Please design the cover that goes over the RF plug on a connector panel. The generator must be off before anyone gets the cover away, so the cover also works an interlock.

Take the RF jack's centre as datum, x right and y up on the panel's face. The plug and cable need 45 mm of width centred on the jack, 15 mm above it and 65 mm of depth. The cable leaves straight down. M4 threads are in the panel at (0, 30), (36, 13) and (36, -11). At (35, -42) there is a 6.6 mm hole. Through it a 4 mm pin on the cover must reach 10 mm behind the panel's face to hold a switch lever down.

The cover comes off by hand at each installation. It sees only handling loads, indoors. We build 300 a year.

A folded box does this without tooling, so the hood is laser-cut and bent from 2 mm aluminium 5052. It is 56 mm wide, 70 mm high and 75 mm deep. That leaves 52 mm inside, 20 mm above the jack and 73 mm of depth. The underside stays open for the cable.

One cheek and the roof fold back from the front face, and the other cheek folds down from the roof. The cheeks reach on to narrow the seams to 0.4 mm or less, so they need no weld. Small bend reliefs stay open at the corners.

Two lips, 16 mm wide, lie on the panel: one above and one on the right, where the threads are. Their three 4.5 mm holes take thumb screws, so no tool is needed. The right lip runs down past the switch opening and has a 4 mm hole for a clinched stud, the interlock pin. The pin therefore can't be left behind when the hood comes off.

CAD program (CadQuery, mm):

```python
"""Input hood.

Origin: centre of the front's outer face, 13 below the jack's axis and 75 out from the panel's face.
x right, y up, z away from the panel.
HOOD_PIN and THUMB_SCREWS count from the case's lower left corner, with the jack at (INPUT_X, INPUT_Z).
"""

import cadquery as cq

T = 2
CLEAR = {2: 2.4, 2.5: 2.9, 3: 3.4, 4: 4.5, 5: 5.5, 6: 6.6}
HOOD_W, HOOD_H, HOOD_D, HOOD_LIP, HOOD_Z, SEAM = 56, 70, 75, 16, 183, 0.4
PIN_D = 4
INPUT_X, INPUT_Z = 44, 196

HOOD_PIN = (79, 154)
THUMB_SCREWS = [(INPUT_X, 226), (80, 209), (80, 185)]


def drill(places, d):
    """Holes through the lips, at places of the product's panel."""
    points = [(x - INPUT_X, z - HOOD_Z) for x, z in places]
    return cq.Workplane("XY", origin=(0, 0, -HOOD_D)).pushPoints(points).circle(d / 2).extrude(T)


def folded(plane, half, width, t=T):
    """Front, wall and lip in one sheet, bent at an inside radius of one thickness."""
    bend = 2 * t
    return (
        plane.moveTo(-half, 0)
        .lineTo(half - bend, 0)
        .tangentArcPoint((half, -bend), relative=False)
        .lineTo(half, bend - HOOD_D)
        .tangentArcPoint((half + t, t - HOOD_D), relative=False)
        .lineTo(half + HOOD_LIP, t - HOOD_D)
        .lineTo(half + HOOD_LIP, -HOOD_D)
        .lineTo(half + t, -HOOD_D)
        .tangentArcPoint((half - t, bend - HOOD_D), relative=False)
        .lineTo(half - t, -bend)
        .tangentArcPoint((half - bend, -t), relative=False)
        .lineTo(-half, -t)
        .close()
        .extrude(width / 2, both=True)
    )


t, bend = T, 2 * T
side = (HOOD_W - t) / 2
x, y = HOOD_W / 2, HOOD_H / 2

hood = folded(cq.Workplane("XZ", origin=(0, -t, 0)), x, HOOD_H - bend)
hood = hood.union(folded(cq.Workplane("YZ"), y, HOOD_W - 2 * bend))
hood = hood.union(
    cq.Workplane("XY", origin=(0, 0, -HOOD_D / 2))
    .moveTo(-x, -y)
    .lineTo(-x, y - bend)
    .tangentArcPoint((-x + bend, y), relative=False)
    .lineTo(x, y)
    .lineTo(x, y - t)
    .lineTo(-x + bend, y - t)
    .tangentArcPoint((-x + t, y - bend), relative=False)
    .lineTo(-x + t, -y)
    .close()
    .extrude((HOOD_D - 6 * t) / 2, both=True)
)

# both cheeks reach on to narrow the seams, which stay unwelded
hood = hood.union(
    cq.Workplane("XY", origin=(side, y - bend, 3 * t - HOOD_D))
    .rect(t, bend - SEAM)
    .extrude(HOOD_D - 6 * t)
)
hood = hood.union(
    cq.Workplane("XY", origin=(-side, -1.5 * t, -HOOD_D))
    .rect(t, HOOD_H - 3 * t)
    .extrude(HOOD_D - t - SEAM)
)

hood = hood.cut(drill(THUMB_SCREWS, CLEAR[4]))
hood = hood.cut(drill([HOOD_PIN], PIN_D))

result = hood
```
